This is the fixed part of a small outrunner motor for a racing quadcopter. It holds the bearings and the stator, and bolts to a flat arm. Datum: foot plane Z 0, on the motor's axis, mm.

- Arm: M3 screws enter 3.5 from below, at radius 9.5 (45 and 225 degrees) and radius 8 (135 and 315 degrees).
- Two ball bearings, 3 x 8 x 4, with lower faces at Z 0.2 and 8.2. The lower one takes the thrust upward.
- Stator stack: bore 10, from Z 6 to 10.9, with a round nib 1.54 across centred 5.5 from the axis at 0 degrees. Its coils hang down to Z 4.6.
- Rotor: 28 across, lower edge at Z 4.5; the shaft's collar starts at Z 12.7.
- Wires: three, 1.8 across, run side by side from the coils down to the arm and out along it at 180 degrees.

Thrust is 11 N, torque 0.12 N m. The coils need cooling air; expect dust. 8,000 a year.

Both bearings and the stator have to share one axis, so this is a turned part: 6061-T6 bar, then milled, tapped and anodised.

A tube 9.96 mm across rises to Z 12.2, 0.5 mm short of the collar. The bearings press in from either end against a shoulder of 6.8 mm bore, so the lower one pushes its thrust straight into metal. The wall round the upper bearing is 1 mm, and 0.7 mm behind the 1.6 mm keyway that takes the stator's nib. The stack sits on an 11.6 mm step at Z 6.

The foot is 4 mm high, which leaves 0.5 mm to the rotor and 0.6 mm to the coils. Four legs, 6.5 mm wide, run out from a 13 mm hub, each round one M3 hole. The gaps between them let air up to the coils. A thin rim, 27.6 mm across and 1.2 mm high, joins the legs at the top. The 2.8 mm below it lets the 1.8 mm wires out through the gap at 180 degrees.

The model, in CadQuery:

```python
"""Motor base."""

import math
import cadquery as cq

FOOT_HOLES = [(9.5, 45), (8, 135), (9.5, 225), (8, 315)]  # standard 16 x 19 mm M3 foot: radius, angle
BASE_D, BASE_FOOT_D, BASE_H, BASE_RIM_Z = 27.6, 26, 4, 2.8
BASE_LEG_W, BASE_HUB_D, BASE_VENT_D, VENT_R = 6.5, 13, 24.8, 1.3
TUBE_D, TUBE_H, TUBE_BORE, STATOR_SEAT_D = 9.96, 12.2, 6.8, 11.6
BEARING_D = 8
BEARING_W = 4
SHIM_T = 0.2
BEARING_Z = (SHIM_T, TUBE_H - BEARING_W)
STATOR_Z = 6
KEY_AT = 5.5
KEYWAY_D = 1.6
BEARING_PRESS = 0.012
LEAD_IN = 0.3


def polar(radius, angle):
    return radius * math.cos(math.radians(angle)), radius * math.sin(math.radians(angle))


def sectors(inner, outer, spoke, count, start, height):
    """The openings between the spokes of a wheel."""
    a_in = 180 / count - math.degrees(math.asin(spoke / 2 / inner))
    a_out = 180 / count - math.degrees(math.asin(spoke / 2 / outer))
    gap = (
        cq.Workplane("XY")
        .moveTo(*polar(inner, -a_in))
        .lineTo(*polar(outer, -a_out))
        .threePointArc((outer, 0), polar(outer, a_out))
        .lineTo(*polar(inner, a_in))
        .threePointArc((inner, 0), polar(inner, -a_in))
        .close()
        .extrude(height)
        .edges("|Z")
        .fillet(VENT_R)
    )
    return (
        cq.Workplane("XY")
        .polarArray(0, start + 180 / count, 360, count)
        .eachpoint(lambda loc: gap.val().moved(loc))
    )


BASE_OUTSIDE = [(BASE_FOOT_D / 2, 0), (BASE_D / 2, BASE_RIM_Z), (BASE_D / 2, BASE_H), (STATOR_SEAT_D / 2, BASE_H), (STATOR_SEAT_D / 2, STATOR_Z),
                (TUBE_D / 2, STATOR_Z), (TUBE_D / 2, TUBE_H - LEAD_IN), (TUBE_D / 2 - LEAD_IN, TUBE_H)]
HOUSING_R = (BEARING_D - BEARING_PRESS) / 2
BASE_UPPER_SEAT = [(HOUSING_R + LEAD_IN, TUBE_H), (HOUSING_R, TUBE_H - LEAD_IN), (HOUSING_R, BEARING_Z[1]), (TUBE_BORE / 2, BEARING_Z[1])]
BASE_LOWER_SEAT = [(HOUSING_R + LEAD_IN, 0), (HOUSING_R, LEAD_IN), (HOUSING_R, SHIM_T + BEARING_W), (TUBE_BORE / 2, SHIM_T + BEARING_W)]


def base_gaps(diameter, height):
    return sectors(BASE_HUB_D / 2, diameter / 2, BASE_LEG_W, len(FOOT_HOLES), FOOT_HOLES[0][1], height)


foot_holes = cq.Workplane("XY").pushPoints([polar(*hole) for hole in FOOT_HOLES]).circle(1.5).extrude(BASE_H)
keyway = (
    cq.Workplane("XY", origin=(KEY_AT, 0, STATOR_Z))
    .circle(KEYWAY_D / 2)
    .extrude(TUBE_H - STATOR_Z)
)

base = (
    cq.Workplane("XZ")
    .polyline(BASE_OUTSIDE + BASE_UPPER_SEAT + BASE_LOWER_SEAT[::-1])
    .close()
    .revolve(360, (0, 0, 0), (0, 1, 0))
    .cut(base_gaps(BASE_D + 4, BASE_RIM_Z))
    .cut(base_gaps(BASE_VENT_D, BASE_H))
    .cut(foot_holes)
    .cut(keyway)
)

result = base
```
